Each finger of a marker gripper stands on two parallel links. One is driven; yours only keeps the finger upright.

It turns on a 5 mm pin in the gripper's body and on another in the finger, 42 mm apart. Both pins are fixed in those neighbours, and both neighbours have slots 13 mm wide for the link. From the finger's shut position, where the link leans 4° inward, it swings 44° outward. The driven link runs beside it, 10 mm wide, and the two centre lines come as close as 13.5 mm.

With the marker gripped the link is pushed lengthwise by up to 78 N. The pen's drag also tries to twist it sideways, and looseness shows in the writing. Expect indoor dust and light splashes. Quantity: 300 a year, two per gripper.

Play matters more than strength here. I fill the 13 mm slots with a link 12.8 mm thick, which leaves 0.1 mm a side and gives each pin a long bearing against sideways twist. The holes are reamed to 5.03 mm, 42 mm apart, so the link turns freely with little slack.

At 10 mm wide with round ends it keeps 3.5 mm from the driven link at their closest. Beside a hole the section is (10 - 5.03) × 12.8 = 64 mm², so 78 N gives 1.2 MPa. Aluminium 6061 is ample, and no bush is needed at such a pressure and so few movements.

It is milled from plate, with both holes reamed and the outline cut in one set-up, so the hole spacing doesn't depend on reclamping. Then it is turned over and faced.

The part in build123d (millimetres):

```python
"""Guide link."""

import math
from dataclasses import dataclass
from functools import cache
from build123d import *

PITCH = {1.6: 0.35, 2.5: 0.45, 3: 0.5, 4: 0.7, 5: 0.8, 6: 1, 10: 1.5}
LINK_L = 42
LINK_W = 10
LINK_T = 12.8
PIN_D = 5
PIN_PLAY = 0.03
LINK_LEAN = 4


def polar(r, angle):
    return r * math.cos(math.radians(angle)), r * math.sin(math.radians(angle))


LINK_END = polar(LINK_L, 90 + LINK_LEAN)


def outline(*corners):
    """A face in xy through (x, y) or (x, y, edge): a chamfer, or a radius if edge is negative."""
    points, bends = [Vector(*c[:2]) for c in corners], []
    for k, corner in enumerate(corners):
        at, edge = points[k], corner[2] if len(corner) > 2 else 0
        back, on = (points[k - 1] - at).normalized(), (points[(k + 1) % len(points)] - at).normalized()
        if edge >= 0:
            bends.append([at + back * edge, at + on * edge] if edge else [at])
            continue
        half = math.acos(back.dot(on)) / 2
        reach = -edge / math.tan(half)
        bends.append([at + back * reach, at + (back + on).normalized() * (edge - edge / math.sin(half)), at + on * reach])
    edges = []
    for bend, following in zip(bends, bends[1:] + bends[:1]):
        if len(bend) > 1:
            edges.append(Edge.make_line(*bend) if len(bend) == 2 else Edge.make_three_point_arc(*bend))
        if (following[0] - bend[-1]).length > 1e-6:
            edges.append(Edge.make_line(bend[-1], following[0]))
    return Face(Wire(edges))


def half_section(*corners):
    """The same through (r, z), to revolve about z."""
    return Plane.XZ * outline(*corners)


@dataclass(eq=False)
class Holes:
    """Like holes. Each place is a mouth, with z pointing out of it."""

    at: list
    d: float
    depth: float
    kind: str = "drill"  # or "tap", "ream"
    blind: bool = False
    counterbore: tuple = ()
    countersink: float = 0

    pitch = property(lambda h: PITCH.get(h.d, 0))
    drill = property(lambda h: round({"drill": h.d, "tap": h.d - h.pitch, "ream": round(h.d, 1) - (0.1 if h.blind else 0.2)}[h.kind], 2))
    run_out = property(lambda h: {"drill": 0, "tap": 2 * h.pitch, "ream": 1}[h.kind])
    finish_depth = property(lambda h: h.depth if h.blind else h.depth + h.run_out + 0.3)
    drill_depth = property(lambda h: h.finish_depth + h.run_out)
    tip_depth = property(lambda h: h.drill_depth + 0.3 * h.drill)

    def section(self):
        r = self.d / 2
        mouth = [(r, 0)]
        if self.counterbore:
            mouth = [(self.counterbore[0] / 2, 0), (self.counterbore[0] / 2, -self.counterbore[1]), (r, -self.counterbore[1])]
        if self.countersink:
            mouth = [(self.countersink / 2, 0), (r, r - self.countersink / 2)]
        floor = [(0, -self.depth)]
        if self.blind:
            floor = [(self.drill / 2, -self.depth), (self.drill / 2, -self.drill_depth)] * (self.kind != "drill") + [(0, -self.tip_depth)]
        return half_section((0, 0.05), (mouth[0][0] + (0.05 if self.countersink else 0), 0.05), *mouth[1:], (r, -self.depth), *floor)


def cut_holes(groups):
    """Takes the holes out of the part that is being built."""
    for holes in groups:
        cutter = Solid.revolve(holes.section(), 360, Axis.Z)
        with Locations(*holes.at):
            add(cutter, mode=Mode.SUBTRACT)


def link_holes():
    return [Holes([Pos(0, 0, LINK_T / 2), Pos(*LINK_END, LINK_T / 2)], PIN_D + PIN_PLAY, LINK_T, "ream")]


@cache
def make_guide_link():
    with BuildPart() as link:
        with BuildSketch():
            SlotCenterPoint(Vector(LINK_END) / 2, LINK_END, LINK_W)
        extrude(amount=LINK_T / 2, both=True)
        cut_holes(link_holes())
    return link.part


result = make_guide_link()
```
